- Holds the deck of a small classroom rover above its bottom plate.
- Both plates are 3 mm thick, and their facing sides are 39 mm apart.
- M3 screws, 8 mm long, come through 3.4 mm holes on the spacer's axis. Four of the six spacers are screwed at both ends; the other two only from below, with the deck resting on them.
- The nearest neighbour is the edge of a circuit board, 6 mm from the axis.
- A hand may lean on the deck right above one spacer with 50 N.
- The deck comes off for repairs, so the threads must survive repeated use.
- Indoors and dry.
- 600 a year.

One piece serves all six places, so both ends are alike. It is a PLA cylinder, 9 mm across and 39 mm long, printed standing and solid.

Threads cut in plastic wear out, so each end has a 4 mm hole for a heat-set M3 insert. The screw reaches 8 − 3 = 5 mm in, which matches a 5 mm insert. The hole is 7 mm deep and leaves 2 mm below it for displaced plastic.

The diameter leaves 2.5 mm of wall round the insert and 1.5 mm of air to the circuit board. Under 50 N the ring round the hole, 51 mm², sees 1 MPa. Small chamfers at the holes guide the inserts in.

The model, in CadQuery:

```python
"""Plate spacer."""

import cadquery as cq

INSERT_D = 4
INSERT_HOLE_L = 7
LEAD_IN, MOUTH = 0.4, 0.3  # chamfers round both ends and in the holes' mouths
BAY_H = 39
SPACER_D = 9

spacer = (
    cq.Workplane("XY")
    .circle(SPACER_D / 2)
    .extrude(BAY_H)
    .faces("<Z or >Z")
    .edges()
    .chamfer(LEAD_IN)
)
holes = (
    cq.Workplane("XY")
    .pushPoints([(0, 0)])
    .circle(INSERT_D / 2)
    .extrude(INSERT_HOLE_L)
    .union(
        cq.Workplane("XY", origin=(0, 0, BAY_H - INSERT_HOLE_L))
        .circle(INSERT_D / 2)
        .extrude(INSERT_HOLE_L)
    )
)
spacer = (
    spacer.cut(holes)
    .faces("<Z or >Z")
    .edges(cq.selectors.RadiusNthSelector(0))
    .chamfer(MOUTH)
)

result = spacer
```
